Users of a walking-training robot hold a closed loop with both hands, anywhere along it. Design its soft covering, 150 a year.

- The core is a coated steel tube, 25.4 mm across, bent at a 70 mm radius. Measured from the post's axis at the console's underside (across, to the rear, up along the axis), its corners are at (±35, 51, 61), (±147, 27, 62), (±219, −51, 51), (±194, −152, 59), (±140, −223, 86) and (±55, −270, 116).
- A steel bracket, 40 mm wide, holds the tube's front half at the middle of the rear bar, in a saddle 40 mm across. It is welded on before the covering.
- The console's neck, 80 mm wide and taller than the rear bar, stands ahead of the bar's middle. Its back is 30 mm behind the post's axis.
- The console's cover, 230 mm wide, is lifted off through the loop. Its front edge is 221 mm ahead of the post's axis.
- Weak hands must be able to close round it, and slide along it without meeting a joint.
- Hands rest 150 N on it in use, and 1,000 N in a stumble. It must not turn on the core.
- It is wiped with disinfectant every day.

A sleeve can't be pulled onto a closed loop with a bracket on it, and a slit one would leave a seam under the hands. So the foam is moulded round the finished core. It bonds to the coating all the way round and can't turn, and its closed skin can be wiped.

The section is a circle 38 mm across everywhere. That leaves a nominal 6.3 mm of foam over the tube, and a thickness that a weak hand can still close round. The tube consists of straights and bends, but the outside follows one smooth curve, 462 mm wide and 397 deep. The foam's thickness takes up the difference, so a sliding hand feels no corners.

At the bracket the foam is left out only where the steel is. It runs on behind, above and below, so the user's side of the rear bar is soft throughout. The mould parts along the loop's middle, which follows its rise to the front.

With the core where the brief has it, the middle of the rear bar fails the hands. The console's neck leaves only 51 − 19 − 30 = 2 mm in front of the foam, so fingers can't close round the bar there. A saddle 40 mm across stands 1 mm proud of the foam with its square edges, and a bracket that runs level from the neck lies 12 mm above the foam's top.

So the core's designer is asked to move the rear corners 36 mm back, to (±35, 87, 61), (±147, 63, 62) and (±219, −15, 51), and the foam is drawn on that core. This leaves 87 − 19 − 30 = 38 mm for the fingers. The front stays, and the loop's sides are longer to suit: if the front moved too, its foam would overhang the console's cover by 4 mm and more, and the cover couldn't be lifted off.

The bracket's designer is asked for a longer bracket. From 2 mm behind the neck it falls 21 mm over a run of 55, to the tube's axis, and so enters the foam 4 mm below the foam's top. It stays 20 mm high, or 18.7 square to its slope. 1,000 N on the loop's front bends it there with 346 N m at most, which is 150 MPa, under half the yield of S355 steel. Its saddle is to be 32 mm across, under 3 mm of foam: flush steel would stand out as soon as a hand squeezed the foam beside it. Ahead of the foam, its edges are to be rounded by 3 mm. A closed hand will still have to open to pass the bracket, and will feel the line where foam meets steel.

CAD program (CadQuery, mm):

```python
"""Grip."""

import math
import cadquery as cq

HEAD_TOP = 50
SENSOR_H = 20
SENSOR_GAP = 2
GRIP_D = 38
GRIP_LINE = [(0, 87, 61), (88, 78, 63), (167, 43, 59), (210, -20, 53), (208, -82, 55), (196, -141, 59), (149, -211, 81), (82, -256, 107), (0, -272, 117)]
CORE_D = 25.4
CORE_R = 70
CORE_CORNERS = [(35, 87, 61), (147, 63, 62), (219, -15, 51), (194, -152, 59), (140, -223, 86), (55, -270, 116)]  # the first three lie 36 behind the brief's, which leaves 38 for the fingers
BRACKET_W, BRACKET_T, BRACKET_Z, BRACKET_FRONT, BRACKET_KNEE, BRACKET_KNEE_R = 40, 20, HEAD_TOP + SENSOR_H + SENSOR_GAP, -32, 32, 20
SADDLE_D, SADDLE_BLEND = 32, 5  # the saddle lies under 3 of foam
Z = cq.Vector(0, 0, 1)


def bent(corners, radius):
    """Straights between the corners, joined by bends."""
    corners, edges = [cq.Vector(*c) for c in corners], []
    start = corners[0]
    for a, b, c in zip(corners, corners[1:], corners[2:]):
        before, after = (b - a).normalized(), (c - b).normalized()
        leg = radius * math.tan(before.getAngle(after) / 2)
        edges += [cq.Edge.makeLine(start, b - before * leg), cq.Edge.makeTangentArc(b - before * leg, before, b + after * leg)]
        start = b + after * leg
    return cq.Wire.assembleEdges([*edges, cq.Edge.makeLine(start, corners[-1])])


def oval(plane, half):
    """A closed round section, in two halves that meet at its widest."""
    section = cq.Workplane(plane)
    angles = [math.radians(15 * k) for k in range(13)]
    for way in (1, -1):
        reach = way * half
        rate = reach * math.radians(15)
        section = section.spline(
            [(reach * math.cos(a), reach * math.sin(a)) for a in angles],
            tangents=[(0, rate), (0, -rate)],
            parameters=list(range(13)),
            scale=False,
        )
    return section.wire().val()


def bracket():
    """A tongue that slopes down to the bar from the front, and a saddle round half of the core."""
    _, y, z = CORE_CORNERS[0]
    top = BRACKET_Z + BRACKET_T
    side = cq.Workplane("YZ", origin=(-BRACKET_W / 2, 0, 0))
    saddle = (
        side.moveTo(y, z - SADDLE_D / 2)
        .threePointArc((y - SADDLE_D / 2, z), (y, z + SADDLE_D / 2))
        .close()
        .extrude(BRACKET_W)
    )
    tongue = (
        cq.Workplane("YZ", origin=(-BRACKET_W / 2, 0, 0))
        .polyline([(BRACKET_FRONT, BRACKET_Z), (BRACKET_KNEE, BRACKET_Z), (y, z - BRACKET_T / 2), (y, z + BRACKET_T / 2), (BRACKET_KNEE, top), (BRACKET_FRONT, top)])
        .close()
        .extrude(BRACKET_W)
    )
    return (
        tongue.union(saddle)
        .edges("|X")
        .filter(lambda e: BRACKET_KNEE + 1 < e.Center().y < y - 5)
        .fillet(SADDLE_BLEND)
        .edges("|X")
        .filter(lambda e: abs(e.Center().y - BRACKET_KNEE) < 0.01)
        .fillet(BRACKET_KNEE_R)
    )


def grip_stations(count=33):
    """Planes across the left half of the loop, their x axes level."""
    line = cq.Workplane("XY").spline(GRIP_LINE, tangents=[(1, 0, 0), (-1, 0, 0)], scale=False).val()
    planes = []
    for k in range(count):
        t = k / (count - 1)
        tangent = line.tangentAt(t)
        planes.append(cq.Plane(line.positionAt(t), Z.cross(tangent), tangent))
    return planes


def grip_insert():
    """The welded core, as the foam meets it."""
    start, end = (0, *CORE_CORNERS[0][1:]), (0, *CORE_CORNERS[-1][1:])
    path = bent([start, *CORE_CORNERS, end], CORE_R)
    half = cq.Workplane("YZ", origin=start).circle(CORE_D / 2).sweep(path, transition="transformed").val()
    return cq.Workplane(obj=half.fuse(half.mirror("YZ"), bracket().val()).clean())


def grip_body():
    half = cq.Solid.makeLoft([oval(plane, GRIP_D / 2) for plane in grip_stations()])
    return cq.Workplane(obj=half).union(cq.Workplane(obj=half.mirror("YZ")))


result = grip_body().cut(grip_insert())
```
